- Design the block that guides a robot's sprung bumper bar. Two per robot, 300 a year.
- Datum: middle of the block's front face, at rod height, mm.
- The bar rests 22 ahead and may move in by 6, then must stop. Its lower edge lies 8 below the rods. It carries two steel rods, 9.94 thick and 120 long, at x ±88, with 16 mm heads at their far ends. Springs 13 across sit on the rods between bar and block.
- Pushes can come up to 166 above the rods, or at one corner, 212 from the middle. A bar that bottoms may press with 600 N.
- Two M8 × 1 proximity switches at x ±32 face the bar.
- The mounting surface is flat, 10 from the rods' axis, with M6 screws at x ±60, 12 and 52 behind the front. The front block lies on it. The rear one hangs under it, turned over; there the robot's shell reaches 2 below the surface, 6 to 12 ahead of the block's front face.
- It runs outdoors, wet and dusty, without grease.

Dry rods in dirt suggest acetal, and at 300 a year I mill it from a block 20 thick.

A push high above the rods can jam them. They slide only if the bearing length exceeds 2 × friction × height. At 0.2 and 166 mm that is 66. I set the bearing points 98 apart over their ends, each 8 long, with an open window between them. In the rear block it also lets dirt out. The front block lies on its mounting surface, which must be open there too, or dirt gathers under the rods, where it has only 5 of room. So I ask that surface's designer for three openings under each window, each 15 × 22, at x ±88 and 8 to 30, 38 to 60 and 68 to 90 behind the block's front. A single opening of 82 would run past both M6 screws on its side and weaken the surface there, which must hold the block down against a high push. The two webs between the openings are only 8 long, so little dirt can lie on them.

The rear holes are round, 10.2. The front ones are slots, 15 wide and 10.1 high, so a bar that is hit at a corner can cock by about 1.5 degrees and still work a switch. The 13 mm spring bears above and below the slot.

Two noses stand 16 forward and stop the bar after 6. They start 4 off the mounting surface, which clears the shell's edge by 2. Each is 26 × 16, but its corners are rounded by 2, and in the rear block 2 of its height miss the bar, which leaves 22 × 14. A push of 600 N at the bar's end tips it about the far rod's head and puts up to 600 × 300 / 160 = 1125 N on the nearer nose. Spread over the whole nose that would be 3.7 MPa, but the cocked bar bears on its outer edge only. Acetal yields there at about 60 MPa, and a strip 1125 / (60 × 14) = 1.3 wide then carries the push. The edge may dent by about 0.1, but the stop holds. The switches screw into a web 38 deep, and two arms carry the rear bearings, which keeps the middle open.

The part in FreeCAD (millimetres):

```python
"""Bumper guide. z = 0 is on the rods and z = -10 on the mounting surface, so the rear block is turned over. Two noses stop the bar.
The lands lie so far apart that a push 166 above the rods doesn't jam them;
the front ones are slots, which let a bar that is hit at a corner cock."""

import math
import FreeCAD as App
import Part
from FreeCAD import Vector


def pairs(*spots):
    return [(side * x, y) for x, y in spots for side in SIDES]


SIDES = (-1, 1)  # left, right
CLEAR = {2.5: 2.9, 3: 3.4, 4: 4.5, 5: 5.5, 6: 6.6, 8: 9.0}
ROD_X = 88
SPRING_L = 22
GUIDE_L = 98
GUIDE_H = 20
BUMPER_TRAVEL = 6
GUIDE_SCREWS, BUMPER_SWITCHES_AT, GUIDE_HALF, GUIDE_WEB, ROD_SLOT, ROD_LAND = pairs((60, -12), (60, -52)), pairs((32, 0)), 103, 38, 15, 8


def outline(points):
    """A face through corners (x, y) or (x, y, radius)."""
    corners = []
    for a, b, c in zip(points[-1:] + points[:-1], points, points[1:] + points[:1]):
        a, corner, c = (Vector(p[0], p[1], 0) for p in (a, b, c))
        if len(b) == 2:
            corners.append((corner,))
            continue
        radius = b[2]
        u, v = (corner - a).normalize(), (c - corner).normalize()
        half = u.getAngle(v) / 2
        reach = radius * math.tan(half)
        middle = corner + (v - u).normalize() * (radius / math.cos(half) - radius)
        corners.append((corner - u * reach, middle, corner + v * reach))
    edges = []
    for corner, following in zip(corners, corners[1:] + corners[:1]):
        if len(corner) == 3:
            edges.append(Part.Arc(*corner).toShape())
        edges.append(Part.LineSegment(corner[-1], following[0]).toShape())
    return Part.Face(Part.Wire(edges))


def oblong(w, h, r, at=(0, 0)):
    return outline([(at[0] + i * w / 2, at[1] + j * h / 2, r) for i, j in ((-1, -1), (1, -1), (1, 1), (-1, 1))])


def mirrored(half):
    """A line from left to right, given its right half."""
    return [(-p[0], *p[1:]) for p in half[::-1]] + half


def prism(face, z0, z1):
    return face.translated(Vector(0, 0, z0)).extrude(Vector(0, 0, z1 - z0))


def drill(points, direction, d, depth):
    return [Part.makeCylinder(d / 2, depth, point, direction) for point in points]


def slot(length, width, x):
    """An upright face at y = 0."""
    end, r = (length - width) / 2, width / 2
    edges = [Part.LineSegment(Vector(x - end, 0, -r), Vector(x + end, 0, -r)).toShape(),
             Part.Arc(Vector(x + end, 0, -r), Vector(x + end + r, 0, 0), Vector(x + end, 0, r)).toShape(),
             Part.LineSegment(Vector(x + end, 0, r), Vector(x - end, 0, r)).toShape(),
             Part.Arc(Vector(x - end, 0, r), Vector(x - end - r, 0, 0), Vector(x - end, 0, -r)).toShape()]
    return Part.Face(Part.Wire(edges))


def rod_slots():
    return [slot(ROD_SLOT, 10.1, side * ROD_X) for side in SIDES]


def guide_windows():
    """Between the two lands on which each rod runs."""
    return [oblong(ROD_SLOT, GUIDE_L - 2 * ROD_LAND, 4.5, at) for at in pairs((ROD_X, -GUIDE_L / 2))]


h, nose, arm = GUIDE_H / 2, SPRING_L - BUMPER_TRAVEL, 2 * ROD_X - GUIDE_HALF + 3
guide = prism(outline(mirrored([(44, -GUIDE_WEB, 5), (44, -62, 3), (arm, -62, 5), (arm, -GUIDE_L, 2), (GUIDE_HALF, -GUIDE_L, 2), (GUIDE_HALF, 0)])), -h, h)
for side in SIDES:
    guide = guide.fuse(prism(outline([(side * x, *rest) for x, *rest in ((42, 0), (48, 0, 4.5), (48, nose, 2), (74, nose, 2), (74, 0, 4.5), (80, 0), (80, -1), (42, -1))]), 4 - h, h))
guide = guide.removeSplitter()
guide = guide.cut([prism(face, -h, h) for face in guide_windows()])
guide = guide.cut([face.extrude(Vector(0, -ROD_LAND - 5, 0)) for face in rod_slots()])
guide = guide.cut(drill([Vector(side * ROD_X, -GUIDE_L, 0) for side in SIDES], Vector(0, 1, 0), 10.2, ROD_LAND + 5))
guide = guide.cut(drill([Vector(x, 0, z) for x, z in BUMPER_SWITCHES_AT], Vector(0, -1, 0), 8, GUIDE_WEB))
guide = guide.cut(drill([Vector(x, y, h) for x, y in GUIDE_SCREWS], Vector(0, 0, -1), CLEAR[6], GUIDE_H))

result = guide.removeSplitter()
Part.show(result)
```
